The control electronics of an indoor robot, about 0.5 kg, lie on a steel deck under a hatch and must draw back 130 mm for service; 200 robots a year. With x across and y rearward from the robot's middle, the boards are 132 x 84 mm at (0, 112), 76 x 100 at (−39, 18) and 72 x 100 at (41, 18), each with M3 holes 4 mm in from its corners, and the first with one more at (0, 125). They stand 10 mm above the deck. The deck ends at y = 138 and has M5 threads at (±52, 112), (±30, −24) and (±72, 122). A mast foot ends at y = −36 and a converter's side stands at x = 88.

Only 10 mm lies under the boards, so I use no bought slide: the sheet itself is the drawer. It is 2 mm 5052 aluminium, 158 mm wide, laser-cut and bent once.

Shoulder screws at (±52, 112) run in two slots with 130 mm of travel, and the slots' ends stop the tray at home and drawn out. The slots are 6.4 mm wide for 6 mm shoulders. They pass between the boards' fixing points.

Two more shoulder screws at (±30, −24) hold the front edge down at home. The sheet has notches there, open to the front with a flared mouth, so it finds them when pushed in. Plain screws at (±72, 122) lock it.

Thirteen 4.2 mm holes take clinched M3 standoffs, so no nut drags on the deck. The rear edge is bent down behind the deck's end as a lip to pull by.

The model, in build123d:

```python
"""Board tray. A drawer on the deck: it brings both boards and the navigation computer out through the hatch. Its lip is turned down, to pull by."""

from build123d import *

def pair(x, y):
    return [(x, y), (-x, y)]


def grid(x, y, wide, long):
    return [(x + i * wide / 2, y + j * long / 2) for j in (-1, 1) for i in (1, -1)]


CLEARANCE = {2.2: 2.6, 3: 3.4, 4: 4.5, 5: 5.5, 6: 6.6, 8: 9}
STANDOFF_D = {3: 4.2, 6: 8.7}  # holes for self-clinching standoffs
LIGHT_SHEET = 2
DRAWER_SLOT = 6.4
POWER_BOARD, POWER_W, POWER_L, POWER_MIDDLE_HOLE = (0, 112), 132, 84, (0, -13)  # it lies turned half round, so its middle hole comes at y = 125
MOTION_BOARD, MOTION_W, MOTION_L = (-39, 18), 76, 100
COMPUTER, COMPUTER_W, COMPUTER_L = (41, 18), 72, 100
BOARD_MARGIN = 4
BOARD_SCREWS = [p for at, w, l in ((POWER_BOARD, POWER_W, POWER_L), (MOTION_BOARD, MOTION_W, MOTION_L), (COMPUTER, COMPUTER_W, COMPUTER_L))
                for p in grid(*at, w - 2 * BOARD_MARGIN, l - 2 * BOARD_MARGIN)] + [(POWER_BOARD[0] - POWER_MIDDLE_HOLE[0], POWER_BOARD[1] - POWER_MIDDLE_HOLE[1])]
BOARD_TRAY_W, BOARD_TRAY_FRONT, BOARD_TRAY_REAR, BOARD_TRAY_LIP, BOARD_TRAY_TRAVEL = 158, -34, 162, 12, 130
BOARD_TRAY_GUIDES, BOARD_TRAY_NOSES, BOARD_TRAY_LOCKS = pair(52, 112), pair(30, -24), pair(72, 122)


def bent_section(middle, thickness):
    """The section of a sheet that follows a middle line, with an inner radius of one thickness."""
    with BuildSketch() as section:
        with BuildLine():
            FilletPolyline(*middle, radius=1.5 * thickness)
        trace(line_width=thickness)
    return Sketch(section.sketch.clean().faces())


def mirrored(half):
    """An outline from its half on +x."""
    return half + [(-x, y) for x, y in reversed(half)]


def drawer_cuts(guides, travel, noses):
    """Slots for the shoulder screws that guide a drawer, and notches with a lead-in for those that hold its nose down at home."""
    with BuildSketch() as cuts:
        with Locations([(x, y - travel / 2) for x, y in guides]):
            SlotCenterToCenter(travel, DRAWER_SLOT, rotation=90)
        with Locations(noses):
            Circle(DRAWER_SLOT / 2)
            Polygon(*mirrored([(DRAWER_SLOT, -10), (DRAWER_SLOT / 2, -4), (DRAWER_SLOT / 2, 0)]), align=None)
    return cuts.sketch


t = LIGHT_SHEET
lip = BOARD_TRAY_REAR - t / 2
with BuildPart() as tray:
    extrude(Plane.YZ * bent_section([(BOARD_TRAY_FRONT, t / 2), (lip, t / 2), (lip, t - BOARD_TRAY_LIP)], t), amount=BOARD_TRAY_W / 2, both=True)
    fillet(tray.edges().filter_by(Axis.Z).group_by(Axis.Y)[0] + tray.edges().filter_by(Axis.Y).group_by(Axis.Z)[0], 3)
    with BuildSketch():
        add(drawer_cuts(BOARD_TRAY_GUIDES, BOARD_TRAY_TRAVEL, BOARD_TRAY_NOSES))
        for d, places in ((STANDOFF_D[3], BOARD_SCREWS), (CLEARANCE[5], BOARD_TRAY_LOCKS)):
            with Locations(places):
                Circle(d / 2)
    extrude(amount=t, mode=Mode.SUBTRACT)

result = tray.part
```
